The electrics of a self-driving floor scrubber stand on an upright bulkhead at its back, and need a cover that keeps out splashes and hands but lets a technician reach fuses and circuit board through a screwed-on hatch. Heights are from the floor: the bulkhead is 540 mm wide up to 795, curving in to 386 at 1,118 and 200 at the top, 1,198, with 3 mm foam tape round its edge; the tank below ends at 668, and a channel in its back, open to the rear, leads hoses and cables down from under the cover through a gap 292 mm wide and 137 deep; M5 posts reach 168 mm back at 216 each side of centre (758 high), 172 (1,025) and 40 (738); a 44 mm hose leaves rearward at the centre, 718 high, and two 28 mm handle tubes in foam sleeves at 208 each side, 975 high. The handle, and a lidar bracket just above the roof, come off before the cover. A stop button, key switch, joystick and 124 × 80 touch panel, each for a 22.5 mm hole, must face a standing user, and a 5.6 mm cable leaves through the roof, 58 mm behind the bulkhead, in a slit grommet for a 22 mm hole; 100 a year.

This is one deep shell, open toward the bulkhead and below, so I vacuum-form it in ABS over a single mould, with a 3 mm wall. The flanks lean in by 8° to release, and the edges are rounded to 18 mm so that the sheet does not thin at sharp corners.

The flat back lies against the posts' ends. Its hatch opening is 252 mm high, 396 wide below and 304 above. The four outer posts take the hatch screws through the cover. The two low ones have their own screws, which hold the cover while the hatch is off.

The hose passes an arch 54 mm wide that is open at the lower edge, so the cover lifts off over it. But the cover alone does not keep out hands and splashes from below: the tank's channel leaves a gap of 292 × 137 mm under it, and the arch leaves 26 mm under the hose. So I ask the bulkhead's designer for a plate 320 mm wide and 160 deep to close the channel, fixed on the bulkhead's 5 mm thick feet and cut out closely for the hoses and cables. It starts 6 mm behind the bulkhead, clear of the bend of the feet, and 8 mm foam tape, squeezed to 5, seals it to the tank. Its rear edge, turned up 20 mm to a height of 693, bears on the cover's flat back through 3 mm foam tape. That leaves 3 mm under the hose and holes of about 12 mm in the arch's lower corners, too small for a hand; water that splashes through them lands on the plate and runs off by its cut-outs. The bulkhead does not have this plate yet, and the cover must not be made before it does. The handle holes are 30 mm, and the foam sleeves close them. A sloping face at the top carries the four controls. The front edge stops 2 mm from the bulkhead and squeezes the tape by a third.

CAD program (CadQuery, mm):

```python
"""Console cover. z is the height above the floor; y runs rearward, and the bulkhead's rear face lies at y = 474."""

import math
import cadquery as cq

SIDES = (-1, 1)
FAR = 900  # reach of a through cut
CLEAR_M5 = 5.5  # ISO 273 clearance hole


def oblong(x0, x1, y0, y1, radius):
    return [(x, y, radius) for x, y in ((x0, y0), (x1, y0), (x1, y1), (x0, y1))]


def both_sides(half):
    """Corners of the +x half, then their mirror images."""
    return [*half, *[(-c[0], *c[1:]) for c in reversed(half) if c[0]]]


BELT_Z0 = 668
BELT_REAR = 468
BULKHEAD_Y = 474
CONSOLE = [(270, 600), (270, 905, 650), (196, 1118, 150), (128, 1198, 60)]
COVER_T, COVER_REAR, COVER_DRAFT, COVER_R = 3, 645, math.radians(8), 18
DASH_TILT = math.radians(58)
DASH = cq.Plane(origin=(0, 605, 1118), xDir=(-1, 0, 0), normal=(0, math.sin(DASH_TILT), math.cos(DASH_TILT)))  # sloping dashboard
COVER_POSTS = [(s * x, z) for s in SIDES for x, z in ((216, 758), (172, 1025))]
LOW_POSTS = both_sides([(40, 738)])  # these hold the cover while the hatch is off
HATCH_OPENING = [(198, 772, 20), (198, 845, 40), (168, 945, 40), (152, 1024, 20)]
HOSE_ARCH = oblong(-27, 27, 600, 743, 24)  # open below; the turned-up edge of a closing plate, still to be added to the bulkhead, must shut it up to 693
FOAM_GAP = 2
DASH_STOP, DASH_KEY, DASH_JOYSTICK, DASH_SCREEN = (-105, 0), (105, 0), (115, -46), (0, 0)
PANEL_HOLE = 22.5  # IEC 60947-5-1 22 mm operators
HANDLE_D = 28
HANDLE_ENDS = both_sides([(208, 975)])
LIDAR_CABLE_Y = 532
SEAM = 2


def outline(y, corners, inset=0.0):
    """The crosswise outline at y through anticlockwise corners (x, z, radius), moved inwards by inset."""
    points = [cq.Vector(c[0], c[1], 0) for c in corners]
    sketch = cq.Workplane("XZ", origin=(0, y, 0))
    for k, (p, corner) in enumerate(zip(points, corners)):
        come = (p - points[k - 1]).normalized()
        go = (points[(k + 1) % len(points)] - p).normalized()
        turn = math.atan2(come.cross(go).z, come.dot(go))
        left = cq.Vector(0, 0, 1).cross(come + go).normalized()
        p = p + left * (inset / math.cos(turn / 2))
        radius = corner[2] - math.copysign(1, turn) * inset if len(corner) > 2 else 0
        reach = radius * abs(math.tan(turn / 2))
        start, end = p - come * reach, p + go * reach
        sketch = sketch.lineTo(start.x, start.y) if k else sketch.moveTo(start.x, start.y)
        if radius > 0:
            middle = p + left * math.copysign(radius / math.cos(turn / 2) - radius, turn)
            sketch = sketch.threePointArc((middle.x, middle.y), (end.x, end.y))
    return sketch.close()


def console_skin(inset=0):
    depth = COVER_REAR - inset - BELT_REAR
    sections = [
        outline(BELT_REAR + y, both_sides(CONSOLE), inset + y * math.tan(COVER_DRAFT)).val()
        for y in (-15, depth)
    ]
    above_dash = cq.Workplane(DASH).workplane(offset=-inset).rect(2 * FAR, 2 * FAR).extrude(FAR)
    return (
        cq.Workplane(obj=cq.Solid.makeLoft(sections))
        .cut(above_dash)
        # the edges around the rear wall and the dashboard
        .edges()
        .filter(lambda e: e.BoundingBox().ymin > BULKHEAD_Y and e.Center().z > BELT_Z0)
        .fillet(COVER_R - inset)
    )


ROOF = cq.Plane(origin=(0, BELT_REAR, CONSOLE[-1][1]), xDir=(1, 0, 0), normal=(0, math.sin(COVER_DRAFT), math.cos(COVER_DRAFT)))
ROOF_PORT, ROOF_PORT_D = (0, (LIDAR_CABLE_Y - BELT_REAR) / math.cos(COVER_DRAFT)), 22
REAR_WALL = cq.Plane(origin=(0, COVER_REAR, 0), xDir=(-1, 0, 0), normal=(0, 1, 0))


def bores(plane, points, d, depth):
    """Cylinders from just outside a face down to depth."""
    return cq.Workplane(plane).workplane(offset=4).pushPoints(points).circle(d / 2).extrude(-(depth + 4))


cover = (
    console_skin()
    .cut(console_skin(COVER_T))
    .intersect(
        cq.Workplane("XY")
        .box(2 * FAR, FAR, FAR, centered=(True, False, False))
        .translate((0, BULKHEAD_Y + FOAM_GAP, BELT_Z0 + SEAM))
    )
    .cut(bores(DASH, [DASH_STOP, DASH_KEY, DASH_JOYSTICK, DASH_SCREEN], PANEL_HOLE, 8))
    .cut(bores(REAR_WALL, COVER_POSTS, 8, 8))
    .cut(bores(ROOF, [ROOF_PORT], ROOF_PORT_D, 10))
    .cut(bores(REAR_WALL, LOW_POSTS, CLEAR_M5, 8))
    .cut(bores(REAR_WALL, HANDLE_ENDS, HANDLE_D + 2, 62))
    .cut(outline(COVER_REAR, both_sides(HATCH_OPENING)).extrude(COVER_T))
    .cut(outline(COVER_REAR, HOSE_ARCH).extrude(COVER_T))
)

result = cover
```
